A turntable must make a full circle before it is stopped, so its stop pin pushes a loose lever over from one side to the other; this part is that lever. Heights are from the lever's pivot, a 16 mm pin bonded into it: a notch below leans 36° to each side of vertical, with flanks 14 mm from the pivot axis, 34 mm high and 20.5 mm deep, and the stop pin, 30 mm thick, ends in a 36° cone between 42 and 50 mm, 12 mm behind the notch's front. The turntable's underside is at 80 mm, a crash pushes the pin sideways with 80 kN, oil mist is about, and 2,000 are wanted a year.

A lever that bent under 80 kN would be massive, so I let the force go straight through it. The notch, the lever's flank and the pin's cone all lean 36°. A line square to the flank from the cone, at 42 to 50 mm height, leaves the lever at 25 to 34 mm, still on the notch. The lever is squeezed, not bent.

That asks for two parallel flanks 28 mm apart. They run 58 mm from the pivot to the centre of the rounded end; the cone needs them only to 52 mm. Upright, the lever is 58 + 14 = 72 mm high and passes 8 mm under the turntable.

It is laser-cut from 20 mm S355 plate, which fits the notch's depth with 0.5 mm to spare. This steel dents in a crash rather than cracks. Only the 16 mm eye is reamed. Paint covers the rest, and the eye stays bare for the bond.

The part in CadQuery (millimetres):

```python
"""Swing stop, drawn lying flat: the pivot's axis is z, and x points up when the lever stands upright."""

import cadquery as cq

SWING_W = 28
SWING_REACH = 58
SWING_T = 20
SWING_PIN = 16

result = (
    cq.Workplane("XY")
    .center(SWING_REACH / 2, 0)
    .slot2D(SWING_REACH + SWING_W, SWING_W)
    .extrude(SWING_T)
    .faces(">Z")
    .workplane(origin=(0, 0, SWING_T))
    .hole(SWING_PIN)
)
```
